- Body of a pool cleaner's driven wheel. It carries the bearings, an outer ring with the tyre, and the teeth that drive it.
- Datum: the axle, and the wheel's inner face; distances run outward.
- Bearings: 30 x 7 mm from 3 to 10 mm, and 28 x 7 mm from 13.5 to 20.5 mm.
- A 12-tooth pinion (module 1.25, 25 degrees) reaches 6.6 mm in. Its axis is 67.5 mm from the axle to drive ahead, and 61.3 mm to reverse. It always turns the same way, and must never touch both sets of teeth.
- The outer ring's skirt is 158.7 mm inside, its eye 106.3 mm. Three bosses on a 64.5 mm radius end at 15 mm and take 3.5 x 13 mm screws from the inner side.
- A retaining disc, 33 mm across, lies from 24.8 to 26.8 mm.
- Tooth force: up to 43 N in use, 152 N if jammed.
- Wet, gritty, no grease.
- 40,000 a year.

Two centre distances and one turning sense call for an internal gear and an external one. 67.5 mm gives a ring of 120 teeth, and 61.25 mm a sun of 86. Their tips stand 18.75 mm apart, and the pinion measures 17.5 mm, so it can only be in one.

Acetal runs wet without grease, and one moulding holds both gears true to the bearings. The teeth are 8 mm wide. In a jam, 152 N over 6.6 mm of contact with a form factor of 0.4 gives about 46 MPa, under acetal's yield of some 65.

A 2.5 mm web joins the gears, and a thin dome with six ribs behind it carries the hub. The bearing seats open to opposite sides, each against a shoulder, so core and cavity form them without slides. Three cups sink the screw heads and meet the ring's bosses at 15 mm. The outside is 157.4 mm across, which clears the skirt.

The part in CadQuery (millimetres):

```python
"""Wheel."""

from math import acos, cos, degrees, pi, radians, sin, tan
import cadquery as cq

WALL = 2.5
DRAFT = tan(radians(0.6))
PRESS = 0.08
DOME_R = 52.5
DOME_STEP_R = 33
DISC_R = 16.5
WHEEL_R = 78.7
WEB_Z, CUP_Z, DOME_Z = 10.5, 15, 26.5  # web, screw cups and dome, from the wheel's inner face
RIM_SCREWS, RIM_SCREW_R = 3, 64.5
INNER_BEARING, OUTER_BEARING = (17, 30, 7), (15, 28, 7)  # 6903 and 6902, open, with acetal races and glass balls
INNER_BEARING_Z = 3
OUTER_BEARING_Z = 13.5
PRESSURE_ANGLE = radians(25)
DRIVE_M = 1.25
FACE_W = 8
RING_TEETH = 120
SUN_TEETH = 86


def turned(points):
    """An outline of (r, z), revolved about z."""
    return cq.Workplane("XZ").polyline(points).close().revolve(360, (0, 0, 0), (0, 1, 0))


def polar(r, angle):
    return r * cos(radians(angle)), r * sin(radians(angle))


def toothed(module, teeth, bore, thin=0.1, turn=0, tip=1, root=1.25):
    """Involute teeth around a bore of this radius, each thinned by so many modules for backlash. The first lies on x, or turn pitches further."""
    pitch = module * teeth / 2
    base, low, high = pitch * cos(PRESSURE_ANGLE), pitch - root * module, pitch + tip * module

    def half(r):
        angle = acos(base / r)
        return degrees((pi / 2 - thin) / teeth + tan(PRESSURE_ANGLE) - PRESSURE_ANGLE - tan(angle) + angle)

    gear = cq.Workplane("XY")
    for k in range(teeth):
        middle = 360 * (k + turn) / teeth
        start, via, end = [polar(r, middle - half(r)) for r in (low, pitch, high)]
        gear = gear.lineTo(*start) if k else gear.moveTo(*start)
        gear = gear.threePointArc(via, end)
        start, via, end = [polar(r, middle + half(r)) for r in (high, pitch, low)]
        gear = gear.lineTo(*start).threePointArc(via, end)
    return gear.close().moveTo(0, 0).circle(bore).extrude(FACE_W, combine=False)


r1, r2, z1, ring = (INNER_BEARING[1] - PRESS) / 2, (OUTER_BEARING[1] - PRESS) / 2, INNER_BEARING_Z, WHEEL_R
wheel = (
    cq.Workplane("XZ")
    .moveTo(r1 + 0.3, z1)
    .lineTo(r1 + 2.1, z1)
    .lineTo(r1 + 2.35, 21.8)
    .lineTo(19.2, 22)
    .lineTo(19.4, 23.6)
    .threePointArc((26, 22.3), (DOME_STEP_R, 20.3))
    .threePointArc((42, 17.6), (DOME_R - 2.9, 14.2))
    .lineTo(DOME_R - 2.7, 0)
    .lineTo(DOME_R - 1, 0)
    .lineTo(DOME_R - 1, FACE_W)
    .lineTo(70, FACE_W)
    .lineTo(70, 0)
    .lineTo(ring, 0)
    .lineTo(ring - 0.13, WEB_Z)
    .lineTo(DOME_R, WEB_Z)
    .lineTo(DOME_R - 0.2, 15.8)
    .threePointArc((43.5, 19.7), (DOME_STEP_R + 1, 22.6))
    .lineTo(DOME_STEP_R, 23.7)
    .threePointArc((25, 25.5), (DISC_R + 0.5, DOME_Z))
    .lineTo(DISC_R + 0.45, 24.3)
    .lineTo(r2 + 0.3, 24.3)
    .lineTo(r2, OUTER_BEARING_Z + OUTER_BEARING[2])
    .lineTo(r2, OUTER_BEARING_Z)
    .lineTo(r2 - 0.8, OUTER_BEARING_Z)
    .lineTo(r1 - 0.9, z1 + INNER_BEARING[2])
    .lineTo(r1, z1 + INNER_BEARING[2])
    .lineTo(r1, z1 + 0.3)
    .close()
    .revolve(360, (0, 0, 0), (0, 1, 0))
)

# Ribs under the dome, and cups that sink the rim's screws
rib_top = 0.7 + DRAFT * (26 - (z1 + 1))
rib = (
    cq.Workplane("YZ")
    .polyline([(-0.7, z1 + 1), (0.7, z1 + 1), (rib_top, 26), (-rib_top, 26)])
    .close()
    .extrude(DOME_R)
    .intersect(turned([(r1 + 1.5, 3), (DOME_R - 2, 3), (DOME_R - 2, 15), (DOME_STEP_R, 21.5), (19, 24.3), (18.5, 23), (r1 + 1.5, 23)]))
    .val()
)
wheel = wheel.union(cq.Workplane("XY").polarArray(0, 30, 360, 6).eachpoint(lambda loc: rib.moved(loc)))

cup = turned([(0, WEB_Z - 1), (6.3, WEB_Z - 1), (6.1, CUP_Z), (0, CUP_Z)]).val()
screw = turned([(0, FACE_W), (4.1, FACE_W), (4, CUP_Z - WALL), (1.9, CUP_Z - WALL), (1.9, CUP_Z), (0, CUP_Z)]).val()
rim_screws = cq.Workplane("XY").polarArray(RIM_SCREW_R, 0, 360, RIM_SCREWS)
wheel = wheel.union(rim_screws.eachpoint(lambda loc: cup.moved(loc)))
wheel = wheel.cut(rim_screws.eachpoint(lambda loc: screw.moved(loc)))

# Ring gear for driving ahead, sun gear for reversing
wheel = wheel.cut(toothed(DRIVE_M, RING_TEETH, 62, thin=-0.2, tip=1.25, root=1), clean=False)
wheel = wheel.union(toothed(DRIVE_M, SUN_TEETH, DOME_R - 1.5, thin=0.2, turn=0.5), clean=False)

result = wheel
```
